The front ball bearing of a servo motor must hold the shaft in both directions. The bracket's shoulder stops the bearing's outer ring one way; this part stops it the other. Distances run rearward from the bearing's rear face.

Requirements:
- Bearing: 85 mm outside; the flat of its outer ring starts at 74 mm diameter. It stands 0.2 mm proud of the bracket's hub, which is 112 mm across.
- Screws: four M6 on a 98 mm circle, coming through the bracket from the front and ending 6.1 mm behind the bearing's face.
- Load: 490 N rearward.
- The shaft's 54 mm collar turns inside it.
- Winding ends start 8.8 mm behind the bearing's face.
- No loose nuts inside the motor.
- About 100 °C.
- 3,000 a year.

A flat ring does this job, so it is laser-cut from S235 plate and its four holes are tapped. The threads are in the ring itself, which does away with nuts near the windings.

The plate is 6.35 mm thick. The screws engage for 6.1 mm, about one diameter, and their ends stay inside the plate. Behind it, 2.5 mm is left to the windings. The thrust puts only 490 / 4 = 123 N on each screw.

The 77 mm bore overlaps the bearing by 4 mm all round and bears only on the outer ring's flat. It also leaves 11.5 mm round the turning collar. The outside matches the hub at 112 mm, with 4 mm of steel beyond each thread. Because the bearing stands proud, the screws pull the ring onto it before the ring can touch the hub.

The part in FreeCAD (millimetres):

```python
"""Retainer."""

import math
import FreeCAD as App
import Part
from FreeCAD import Vector

RETAINER_OD, RETAINER_ID, RETAINER_T, RETAINER_CIRCLE = 112, 77, 6.35, 98


def polar(r, degrees):
    return r * math.cos(math.radians(degrees)), r * math.sin(math.radians(degrees))


def around(d, count, first=0):
    return [polar(d / 2, first + 360 * k / count) for k in range(count)]


retainer = Part.makeCylinder(RETAINER_OD / 2, RETAINER_T)
retainer = retainer.cut(Part.makeCylinder(RETAINER_ID / 2, RETAINER_T))
for x, y in around(RETAINER_CIRCLE, 4, 45):
    retainer = retainer.cut(Part.makeCylinder(6 / 2, RETAINER_T, Vector(x, y, 0)))

result = retainer
Part.show(result)
```
